A slide switch on an instrument's panel has its lever in an open slot. Something must keep dust from falling through that slot without spoiling the feel of the switch.

- The slot is 11 x 2.6 mm, in a flat ABS panel.
- The lever is steel, 4 mm along the slot and 1.2 mm thick. It stands through the slot's middle line and moves 2.5 mm each way from the centre.
- The panel's underside is flat and free for 60 x 20 mm, centred on the slot.
- The part goes on from below before the lever is pushed through. It may show in the slot, so it should be dark.
- Nothing sticky may touch the lever.
- 30,000 a year, used indoors.

A soft sheet with a slit lets the lever through and springs back beside it. I use plain black felt, 0.5 mm thick, cut to 40 x 10 mm.

The slit is 11 mm long like the slot, so the lever keeps 1 mm to spare at each end of its travel. It is 0.4 mm wide. The 1.2 mm lever parts the lips by 0.4 mm on each side, and they wipe it as it moves. A laser cuts so narrow a slit cleanly.

The felt carries no adhesive of its own, because that would reach the lips and the lever. Glue goes on the panel instead and stays 2 mm away from the slot. Each lip is then free for 1.3 + 2 - 0.2 = 3.1 mm and can bend, while about 300 mm² of felt is still glued.

CAD program (FreeCAD, mm):

```python
"""Switch dust mask. x runs from the instrument's left end, y from its front, z up from the mask's underside; the slot's centre is at x = 45.5, y = 97.5."""

import FreeCAD as App
import Part
from FreeCAD import Vector

CROSSWISE_X, CROSSWISE_Y = 45.5, 97.5
TRAVEL = 5
LEVER_W = 4
SLOT_MORE = LEVER_W + 2  # a lever's slot is so much longer than its travel
MASK_T, MASK_SLIT = 0.5, 0.4  # a lever parts the lips of its slit, which wipe it

x, y = (25.5, 65.5), (92.5, 102.5)

mask = Part.makeBox(x[1] - x[0], y[1] - y[0], MASK_T, Vector(x[0], y[0], 0))

slit_l = TRAVEL + SLOT_MORE
slit = Part.makeBox(
    slit_l,
    MASK_SLIT,
    MASK_T + 2,
    Vector(CROSSWISE_X - slit_l / 2, CROSSWISE_Y - MASK_SLIT / 2, -1),
)
mask = mask.cut(slit)

result = mask
Part.show(result)
```
